In a 460 V motor's stator, each slot is lined with paper and filled with enamelled wire. The slot's open side, toward the rotor, must then be shut so that no wire slips out or touches steel.

Radii are from the motor's axis.
- Slot: begins at 38 mm radius, 5.8 mm wide there, and widens outward by 7.5 degrees a side. A mouth 2.5 mm wide leads from it to the bore.
- Liner: 0.25 mm thick on the slot's sides, ending at 38 mm radius; 96 mm long in a core of 90 mm.
- The part is pushed in lengthwise, together with the coils.
- The wound stator is soaked in varnish and baked; allow 150 °C.
- Space taken here is lost to copper.
- 24 slots a motor, 3,000 motors: 72,000 a year.

A flat strip would close the mouth but leave the liner's edges as a short way from wire to steel. The wedge is therefore a U. Its base bridges the mouth and its two legs lap the liner inside the slot by 4 mm, so a leak has to creep that far, the first 3.1 mm of it between two layers of paper.

Between its bends the base is 3.6 mm wide and overlaps the 2.5 mm mouth by 0.5 mm a side. Where the bends run into the legs the U is 5.6 mm wide, so the teeth's tips hold it in. The legs spread with the slot's 7.5 degrees and lie flat on the liner. The bends have a 1 mm outside radius.

It is 96 mm long, like the liner, and insulates 3 mm beyond the core at each end, where the wires bend away.

Aramid paper withstands the baking and takes up varnish. It is die cut and folded hot. At 0.38 mm it is thicker than the liner, for stiffness as it is pushed in, yet takes little room from the copper.

The model, in build123d:

```python
"""Slot wedge."""

from build123d import *

SLOTS = 24
SLOT_IN = 38
SLOT_OUT = 50
SLOT_W = 9
SLOT_R = 1.5
LINER_T = 0.25
LINER_L = 96
WEDGE_T = 0.38
WEDGE_LAP = 4
WEDGE_R = 1


def slot_shape(inset=0):
    """A stator slot between parallel teeth, or the room inside its liner."""
    with BuildSketch() as slot:
        with Locations((SLOT_OUT - 10, 0)):
            Trapezoid(SLOT_W, 20, 90 - 180 / SLOTS, rotation=90)
        fillet(slot.vertices().group_by(Axis.X)[-1], SLOT_R)
        if inset:
            offset(amount=-inset)
        split(bisect_by=Plane.YZ.offset(SLOT_IN))
    return slot.sketch


def wedge_shape(inset=0):
    """The outside of the U that shuts a slot, or with an inset its inside; its legs lap the liner."""
    with BuildSketch() as wedge:
        add(slot_shape(LINER_T + inset))
        split(bisect_by=Plane.YZ.offset(SLOT_IN + inset))
        split(bisect_by=Plane.YZ.offset(SLOT_IN + WEDGE_LAP), keep=Keep.BOTTOM)
        fillet(wedge.vertices().group_by(Axis.X)[0], WEDGE_R - inset)
    return wedge.sketch


with BuildPart() as wedge:
    with BuildSketch():
        add(wedge_shape())
        add(wedge_shape(WEDGE_T), mode=Mode.SUBTRACT)
    extrude(amount=LINER_L / 2, both=True)

result = wedge.part
```
